Two oil cylinders raise the load deck of a stair carrier by pushing on one cross beam, welded between deck rails 500 mm apart, with the 2 mm deck skin bonded to its top. Each cylinder pushes with up to 24.5 kN at 216 mm from the middle, through a pair of welded lugs whose pin is 40 mm ahead of the beam's front face and 36 mm below the skin; the force runs mostly rearward along the deck, with up to 0.4 of it square to the deck. A battery below limits the depth to 48 mm under the skin, and 300 beams a year are needed.

The cylinders push only 34 mm from the rails, so bending stays at 24.5 × 34 = 833 N m although the forces are high. Because most of the push runs along the deck, the beam lies flat: 60 mm wide, 40 mm high, with a 2.5 mm wall. Its two directions of bending add up to about 97 + 55 = 152 MPa at the worst corner.

The pins lie ahead of the beam and also twist it. A closed tube resists that well, at about 31 MPa of shear, where an open channel would be far softer.

It is S355 tube, sawn to 500 mm. At 40 mm it keeps 8 mm of the permitted depth free. A 4 mm hole in the underside vents it while its ends are welded shut.

The part in CadQuery (millimetres):

```python
"""Lift beam, drawn along z about its middle; +y is up, toward the deck skin, and x runs along the deck."""

import cadquery as cq

RAIL_IN_Y = 250
LIFT_BEAM = (60, 40, 2.5)


def tube(size, length):
    w, h, wall = size
    outer = cq.Workplane("XY").box(w, h, length).edges("|Z").fillet(2 * wall)
    inner = (
        cq.Workplane("XY")
        .box(w - 2 * wall, h - 2 * wall, length)
        .edges("|Z")
        .fillet(wall)
    )
    return outer.cut(inner)


VENT_D = 4
size = LIFT_BEAM
length = 2 * RAIL_IN_Y
vents = [0]
d = VENT_D

result = (
    tube(size, length)
    .copyWorkplane(cq.Workplane("XZ", origin=(0, -size[1] / 2, 0)))
    .pushPoints([(0, z) for z in vents])
    .hole(d, size[2] + 1)
)
```
